- Guides a cylinder's piston rod where it leaves the barrel, and stops the piston at the end of an overrun.
- Rod: hard-chromed, 24.92 mm, up to 300 mm/s, and it also twists a little. Side load about 300 N with the rod fully out (estimate).
- Seat in the steel cap, measured up from the stop face: a counterbore 40 mm wide up to 2 mm, then a 36 mm bore up to 20 mm, where the cap ends.
- Piston: a flat ring, 24 to 30 mm across, hits the stop face with up to 7 kN.
- Wiper: bought, 31 mm outside, 4 mm high, at the outer end.
- No grease point can be reached here; dry rooms with some dust.
- Yearly need: 120.

This piece is a sliding bearing and also a hard stop, and that decides the material. A plastic bush would guide well but creep under 7 kN. Phosphor bronze does both jobs: the piston's ring meets it over 176 mm², which is 40 MPa.

A 2 mm collar passes that blow to the cap, so the 0.03 mm press fit doesn't have to. It is 0.3 mm smaller than its counterbore, which leaves the centring to the long 36 mm seat.

The bush is 22 mm long and stands 2 mm out of the cap. Wiper and grease groove leave about 13.5 mm of bearing length: 300 / (25 × 13.5) = 0.9 MPa, light for greased bronze. As nobody can grease it later, a groove 4 mm wide and 1 mm deep is packed at assembly, and the wiper keeps the dust off it.

All of it is turned from bar, with lead-ins at both ends for rod and wiper.

The model, in FreeCAD:

```python
"""Rod bush."""

import FreeCAD as App
import Part
from FreeCAD import Vector

LEAD_IN = 0.5  # chamfer on pilots, seats and shaft ends
CAP_H = 31
CAP_SKIRT = 12
CAP_BOSS_H = 3
BUFFER_SEAT = 2
BUSH_D, BUSH_PRESS, BUSH_PROUD = 36, 0.03, 2
BUSH_COLLAR_D, BUSH_COLLAR_T, BUSH_COLLAR_PLAY = 40, 2, 0.3  # it bears on the cap, and is the upper hard stop
BUSH_GROOVE_D, BUSH_GROOVE_W, BUSH_GROOVE_AT = 27, 4, 7  # packed with grease
BUSH_L = CAP_H + CAP_BOSS_H + BUSH_PROUD - CAP_SKIRT - BUFFER_SEAT
WIPER_D = 31
WIPER_H = 4
ROD_D = 25


def revolved(*outline):
    """A turned body about z from (diameter, z) corners."""
    points = [Vector(d / 2, 0, z) for d, z in outline]
    profile = Part.Face(Part.makePolygon(points + points[:1]))
    return profile.revolve(Vector(0, 0, 0), Vector(0, 0, 1), 360)


d, collar, groove_top = BUSH_D + BUSH_PRESS, BUSH_COLLAR_D - BUSH_COLLAR_PLAY, BUSH_GROOVE_AT + BUSH_GROOVE_W

result = revolved(
    (ROD_D + 2 * LEAD_IN, 0), (collar, 0), (collar, BUSH_COLLAR_T), (d, BUSH_COLLAR_T), (d, BUSH_L - LEAD_IN), (d - 2 * LEAD_IN, BUSH_L), (WIPER_D + 2 * LEAD_IN, BUSH_L),
    (WIPER_D, BUSH_L - LEAD_IN), (WIPER_D, BUSH_L - WIPER_H), (ROD_D, BUSH_L - WIPER_H),
    (ROD_D, groove_top), (BUSH_GROOVE_D, groove_top), (BUSH_GROOVE_D, BUSH_GROOVE_AT), (ROD_D, BUSH_GROOVE_AT), (ROD_D, LEAD_IN),
)  # fmt: skip
Part.show(result)
```
